We need the piece that lets one spring-loaded piston work both fingers of a gripper at once.

Zero is the end face of the piston rod, 20 mm across, with an M12 thread 23 mm deep. Each finger has a crank that ends in a round nose, 23.95 mm in diameter and 59.8 mm wide. With the rod at zero the noses' centres lie 32.2 mm either side of the rod's axis and 30.8 mm above zero. As the rod moves from -5.8 to +12.1 mm they follow it on arcs, and shift sideways by about 1 mm.

Plates 60 mm apart enclose it front and back. The cranks' pivots are 80 mm off the axis, and the metal round them reaches about 19 mm from their centres.

Springs pull the rod down with up to 10.2 kN, shared by both noses; air pushes it up. Lost motion would show at the jaws. One per gripper, 150 a year.

The noses move on arcs while the rod moves straight, so each needs a slot that is close in height and free sideways. The drawbar is a block 84 mm wide and 54 high, with a 24 mm slot open at each side. Play is 0.05 mm, and each nose keeps about 6 mm to the slot's end. At 59.8 mm thick it slides between the plates, which also stop it from turning.

The springs load the upper lips, 5.1 kN on each, 18.7 mm out from the slot's end with the jaws open. They are 11.2 mm thick: 5,100 × 18.7 / (59.8 × 11.2² / 6) = 76 MPa, easy for C45. The slots' inner corners have a radius of 8.5 mm.

An M12 screw goes down the middle, its head sunk 14 mm, with 40 mm of steel under it. The blank is flame-cut from plate and milled all over, since two slots and a hole don't justify a forging.

The model, in build123d:

```python
"""Drawbar. The rod's axis is y, upward is +y, and the rod's end face, the brief's zero, lies at y = 860."""

import math
from collections import namedtuple
from build123d import *

LEAD = 0.8
CLEAR = {3: 3.4, 5: 5.5, 8: 9, 10: 11, 12: 13.5, 16: 17.5, 20: 22}  # ISO 273 medium
SINK = {8: 15, 10: 18, 12: 20, 16: 26, 20: 33}  # counterbores, DIN 974
FINGER_W = 60
FINGER_PLAY = 0.2
CRANK_ROOT = (80, 895)
CRANK_LEVER = 48
CRANK_ANGLE = 5
NOSE_D = 24
GRIP_ROD_END = 860


def polar(r, angle, centre=(0, 0)):
    return centre[0] + r * math.cos(math.radians(angle)), centre[1] + r * math.sin(math.radians(angle))


def mirrored(points):
    return [*points, *[(-x, *rest) for x, *rest in points[::-1]]]


CRANK_NOSE = polar(CRANK_LEVER, 180 + CRANK_ANGLE, CRANK_ROOT)
CENTRE = [(0, 0)]


def far(y, x=0, z=0):
    return Plane((x, y, z), (1, 0, 0), (0, 1, 0))


Cut = namedtuple("Cut", "kind on spots d depth was through")  # was: the diameter before the cut


def sunk(on, spots, d, depth):
    return Cut("sink", on, spots, d, depth, 0, False)


def drilled(on, spots, d, depth):
    return Cut("drill", on, spots, d, depth, 0, True)


def pitch_of(cut):
    return round(cut.d - cut.was, 2)


def run_on(cut):
    """How far the drill goes past a blind thread or reamed length."""
    return 2 * pitch_of(cut) if cut.kind == "tap" else 0.52


def cut_profile(cut):
    r, was, deep = cut.d / 2, cut.was / 2, -cut.depth
    if cut.kind == "face":
        return [(was, 0), (r, 0), (r, cut.depth + 1), (was, cut.depth + 1)]
    if cut.kind == "bore":
        return [(0, 0), (r + LEAD, 0), (r, -LEAD), (r, deep), (0, deep)]
    if cut.kind == "spigot":
        return [(r - LEAD, 0), (r, -LEAD), (r, deep), (was + 2, deep), (was + 2, 0)]
    if cut.kind in ("groove", "recess"):
        return [(was, 0), (r, 0), (r, deep), (was, deep)]
    mouth = [(0, 0), (r + 0.4, 0), (r, -0.4)] if cut.kind == "ream" else [(0, 0), (r, 0)]
    if cut.through or cut.kind == "sink":
        return [*mouth, (r, deep), (0, deep)]
    end = deep - run_on(cut)
    return [*mouth, (r, deep), (was, deep), (was, end), (0, end - was * math.tan(math.radians(31)))]


CUT = Mode.SUBTRACT


def outline(points):
    """A polygon; a third number rounds that corner, or chamfers it if negative."""
    with BuildSketch(mode=Mode.PRIVATE) as sketch:
        turning = sum(a[0] * b[1] - b[0] * a[1] for a, b in zip(points, [*points[1:], points[0]]))
        Polygon(*[p[:2] for p in (points if turning > 0 else points[::-1])], align=None)
        for x, y, size in (p for p in points if len(p) == 3):
            corner = sketch.vertices().sort_by_distance((x, y, 0))[0]
            fillet(corner, size) if size > 0 else chamfer(corner, -size)
    return sketch.sketch


def prism(sketch, start, end, on=Plane.XY, mode=Mode.ADD):
    return extrude(on.offset(start) * sketch, end - start, dir=on.z_dir, mode=mode)


def turn(profile, on=Plane.XY, mode=Mode.ADD):
    """Revolves (radius, height) points about the plane's normal."""
    section = Plane(on.origin, on.x_dir, -on.y_dir) * outline(profile)
    return revolve(section, Axis(on.origin, on.z_dir), mode=mode)


def machine(cuts):
    tools = [(turn(cut_profile(cut), mode=Mode.PRIVATE), cut) for cut in cuts]
    if tools:
        add([cut.on.location * Pos(spot) * tool for tool, cut in tools for spot in cut.spots], mode=CUT)


FREE = (FINGER_W - FINGER_PLAY) / 2
DRAW_LOW, DRAW_HIGH = CRANK_NOSE[1] - NOSE_D / 2, CRANK_NOSE[1] + NOSE_D / 2
DRAWBAR = mirrored([(42, GRIP_ROD_END, 3), (42, DRAW_LOW, 2), (14, DRAW_LOW, 8.5), (14, DRAW_HIGH, 8.5), (42, DRAW_HIGH, 2), (42, GRIP_ROD_END + 54, 3)])
DRAWBAR_HOLES = [drilled(far(GRIP_ROD_END + 54), CENTRE, CLEAR[12], 54), sunk(far(GRIP_ROD_END + 54), CENTRE, SINK[12], 14)]
sketch = outline(DRAWBAR)
start = -FREE
end = FREE
cuts = DRAWBAR_HOLES

with BuildPart() as part:
    prism(sketch, start, end)
    machine(cuts)

result = part.part
```
